This part joins a scooter's handlebar to its steering column. Heights are from the bar's axis, distances from the column's.

The column enters from below and ends 6 mm under the datum. It is 24 mm across flats, 26.4 mm across its rounded corners, and slit at the head. An expander inside, drawn by an M6 bolt on the axis whose head bears at datum height, spreads it fore and aft with about 2.8 kN.

The bar, 22.2 mm, crosses 33 mm ahead. A 5 x 30 mm pin through it lies fore and aft at datum height. A cap 54 mm wide covers the bar from above. Its two M5 screws stand 18 mm ahead and 9 mm to each side, and its heel needs a landing 11 mm behind the axis, 0.3 mm above the datum.

The rider pulls with 350 N, 90 mm above the bar, or leans on it with 1,000 N. The bar mustn't creep. Outdoor use; 50,000 a year.

With a socket, a half cradle and several bosses in one piece, this is a job for die casting, in A380.

The socket is 30 mm deep with walls of about 3 mm or more, and a 6 mm floor rests on the column's end. The casting's draft would leave a loose fit, so the socket is milled to 23.96 mm across flats: a light press that the expander then locks.

The bar lies in a cradle 54 mm wide with 8.4 mm of metal under it. The 350 N pull rolls the bar with 31.5 Nm. Its pin passes that on through a groove in the top face. The middle pocket leaves only 2.9 mm of this groove behind the bar, where the pull presses the pin down: 1.23 kN over 5 x 2.9 mm is 85 MPa. Two M6 set screws from below, 18 mm to each side, bite the bar against creeping.

Two gussets, 10 mm to each side, tie the cradle to the socket. The creases where they meet the screw bosses are the part's most stressed spots. Shallow pockets in the top thin the heavy areas.

CAD program (CadQuery, mm):

```python
"""Stem body."""

import math

import cadquery as cq

INNER_AF = 24
INNER_D = 26.4
SOCKET_FIT = 0.04
BAR_X = -33
STEM_R = 17.5
STEM_W = 54
STEM_TAIL_R = 19
STEM_SCREW_Y = 18
STEM_GAP = 0.5
SOCKET_D = 32.5
SOCKET_L = 36
SOCKET_FLOOR = 6
PAD_W = 14
PAD_H = 19.5
GUSSET_Y = 10
CAP_SCREWS = ((-18, -9), (-18, 9))
HEEL_X = 11
HEEL_GAP = 0.2
BAR_PIN_D, BAR_PIN_L = 5, 30  # the pin runs fore and aft, where the rider's weight doesn't stress the bar
BAR_D = 22.2
BODY_HOLES = [dict(at=(0, 0, 1), along=(0, 0, -1), d=6.8, depth=10),
              *(dict(at=(x, y, 0), along=(0, 0, -1), d=4.2, depth=14.5, tap=5, tap_depth=12) for x, y in CAP_SCREWS),
              *(dict(at=(BAR_X, y * STEM_SCREW_Y, -PAD_H), along=(0, 0, 1), d=5, depth=13, tap=6, tap_depth=11) for y in (-1, 1))]


def drilled(blank, holes):
    for hole in holes:
        r, at, along = hole["d"] / 2, cq.Vector(*hole["at"]), cq.Vector(*hole["along"])
        blank = blank.cut(cq.Workplane(obj=cq.Solid.makeCylinder(r, hole["depth"], at, along)))
        if "tap" in hole:
            blank = blank.cut(cq.Workplane(obj=cq.Solid.makeCylinder(hole["tap"] / 2, hole["tap_depth"], at, along)))
        blank = blank.cut(cq.Workplane(obj=cq.Solid.makeCone(r, 0, 0.6 * r, at + along * hole["depth"], along)))
    return blank


def turned(*points):
    """A solid about z from its (r, z) outline."""
    return cq.Workplane("XZ").polyline(points).close().revolve(360, (0, 0, 0), (0, 1, 0))


def drafted(sketch, start, end, draft):
    """The sketch at z = start, narrowing toward z = end."""
    return cq.Workplane("XY", origin=(0, 0, start)).placeSketch(sketch).extrude(end - start, taper=draft)


def slab(*corners, radius=0):
    """A face between two corners."""
    (x0, y0), (x1, y1) = corners
    sketch = cq.Sketch().push([((x0 + x1) / 2, (y0 + y1) / 2)]).rect(abs(x1 - x0), abs(y1 - y0)).reset()
    return sketch.vertices().fillet(radius).reset() if radius else sketch


def cones(points, bottom_r, top_r, height):
    """Upright cones standing on the points."""
    return cq.Workplane("XY").pushPoints(points).eachpoint(
        lambda loc: cq.Solid.makeCone(bottom_r, top_r, height).moved(loc))


def inner_outline(grow=0):
    return (
        cq.Sketch()
        .circle(INNER_D / 2 + grow)
        .rect(INNER_AF + 2 * grow, INNER_AF + 2 * grow, mode="i")
        .vertices().fillet(4.2 + grow)
        .reset()
    )


def stem_plan(inset=0):
    r, w = STEM_TAIL_R - inset, STEM_W / 2 - inset
    x, y = r * math.cos(math.radians(70)), r * math.sin(math.radians(70))
    outline = (
        cq.Workplane("XY")
        .moveTo(x, -y)
        .threePointArc((r, 0), (x, y))
        .lineTo(BAR_X + 9, w)
        .lineTo(BAR_X - STEM_R - 2, w)
        .lineTo(BAR_X - STEM_R - 2, -w)
        .lineTo(BAR_X + 9, -w)
        .close()
    )
    return cq.Sketch().face(outline.val()).vertices(">>X[1]").fillet(20).reset()


def stem_pockets():
    x0, x1 = BAR_X + BAR_D / 2 + 3, -2
    return (
        stem_plan(3.5)
        .push([((x0 + x1) / 2, 0)]).rect(x1 - x0, 80, mode="i").reset()
        .push(CAP_SCREWS).circle(7, mode="s").reset()
        .rect(80, 18, mode="s")
        .vertices().fillet(1.3)
        .reset()
    )


def socket_outline():
    return inner_outline(-SOCKET_FIT / 2)


def stem_side():
    """The side view, extruded across the stem."""
    top = PAD_W / 2 + 7
    bottom = top - 10 / math.tan(math.radians(55))
    pad = (  # flat pad for the set screws
        cq.Workplane("XZ", origin=(BAR_X, STEM_W, -PAD_H))
        .polyline([(-bottom, 0), (bottom, 0), (top, 10), (-top, 10)])
        .close()
        .extrude(2 * STEM_W)
    )
    return (
        cq.Workplane("XZ", origin=(BAR_X, 0, 0))
        .cylinder(2 * STEM_W, STEM_R)
        .union(cq.Workplane("XY", origin=((BAR_X + 30) / 2, 0, 0)).box(30 - BAR_X, 2 * STEM_W, 17))
        .edges("|Y").edges("<X").fillet(10)
        .union(pad)
    )


def stem_body_casting():
    body = drafted(stem_plan(), 0, -PAD_H - 1, 2).intersect(stem_side())
    body = body.union(turned((0, -4), (SOCKET_D / 2 + 0.6, -4), (SOCKET_D / 2, 1 - SOCKET_L), (SOCKET_D / 2 - 1, -SOCKET_L), (0, -SOCKET_L)))

    gusset_side = (
        cq.Workplane("XZ", origin=(0, STEM_W, 0))
        .moveTo(BAR_X + 7, -17)
        .lineTo(BAR_X + 7, -5)
        .lineTo(-8, -5)
        .lineTo(-8, -33)
        .radiusArc((BAR_X + 7, -17), -35)
        .close()
        .extrude(2 * STEM_W)
    )
    for y in (-GUSSET_Y, GUSSET_Y):
        gusset = drafted(slab((BAR_X, y - 2.5), (-5, y + 2.5)), -5, -SOCKET_L, 1.5)
        body = body.union(gusset.intersect(gusset_side))

    body = body.union(cones([(x, y, -17.5) for x, y in CAP_SCREWS], 4.2, 4.6, 12.5))
    body = body.union(drafted(slab((HEEL_X - 3, -7), (HEEL_X + 3, 7), radius=2), -0.5, STEM_GAP - HEEL_GAP, 10))  # the cap's heel lands here
    body = body.cut(drafted(inner_outline(-0.3), -SOCKET_L, -SOCKET_FLOOR - 0.3, 1.8))
    body = body.cut(drafted(stem_pockets(), 0, -3.5, 4))
    body = body.cut(drafted(slab((-19, -3), (-9.5, 3), radius=2), 0, -3.5, 4))

    # the sprung ends of the bar's pin lie snug in these grooves
    r, end = BAR_PIN_D / 2 + 0.03, BAR_PIN_L / 2 + 0.4
    pin = cq.Workplane("ZY", origin=(BAR_X, 0, 0)).cylinder(2 * end, r).edges("%CIRCLE").fillet(0.4)
    body = body.cut(cq.Workplane("ZX", origin=(BAR_X, 0, 0)).cylinder(2 * STEM_W, BAR_D / 2))
    body = body.cut(pin)

    body = body.cut(cones([(x, y, -10) for x, y in CAP_SCREWS], 1.3, 1.8, 10))
    set_screws = [(BAR_X, y * STEM_SCREW_Y, -PAD_H) for y in (-1, 1)]
    body = body.cut(cones(set_screws, 4.8, 4.5, 1))
    return body.cut(cones(set_screws, 2.2, 1.8, 6))


socket = (
    cq.Workplane("XY", origin=(0, 0, -SOCKET_L))
    .placeSketch(socket_outline())
    .extrude(SOCKET_L - SOCKET_FLOOR)
)
body = stem_body_casting().cut(socket)

result = drilled(body, BODY_HOLES)
```
